Sparks in this toy come from a lighter flint that rubs on a bought abrasive ring. Your part carries the ring and spins it.

The ring is self-adhesive, 11 mm outside, 4 mm inside and 0.5 mm thick. The flint is 2.4 mm across and presses on it at 4 mm radius, with 0.15 N at most. A soft spring lets it follow the surface, but wobble makes it skip.

The spindle is 2.0 mm thick, with a knurl 2.08 mm across for 3.5 mm from a 2.8 mm shoulder. It reaches about 1,050 rpm. A toothed wheel of 8.5 mm radius turns in the same plane, on a shaft 16.5 mm away, so keep within 7.5 mm of your own axis.

Abrasive dust and sparks are all round it, and there is no oil on this face. 30,000 a year.

All that this part must do is stay flat, run true and hold a ring. A plain disc does it, stamped from DC01 steel in one stroke and zinc-plated.

It is 12 mm across, so the 11 mm ring sticks on fully with a 0.5 mm border. That leaves 2 mm to the toothed wheel beside it.

Running true depends on how the disc sits on the spindle. A thin sheet would have only a narrow edge on the knurl and could lean. At 1.2 mm thick it has a real bore to hold it, and its back lies on the spindle's shoulder. The bore is 2.0 mm, so the knurl bites 0.08 mm on the diameter.

The load is tiny: 0.15 N at 4 mm tips the disc with 0.6 N mm. The press fit needs no hub, flat or glue.

The part in FreeCAD (millimetres):

```python
"""Spark wheel."""

import FreeCAD as App
import Part
from FreeCAD import Vector

WIRE = 2
THICK_SHEET = 1.2
SPARK_D = 12

disc = Part.makeCylinder(SPARK_D / 2, THICK_SHEET)
hole = Part.makeCylinder(WIRE / 2, THICK_SHEET)

result = disc.cut(hole)
Part.show(result)
```
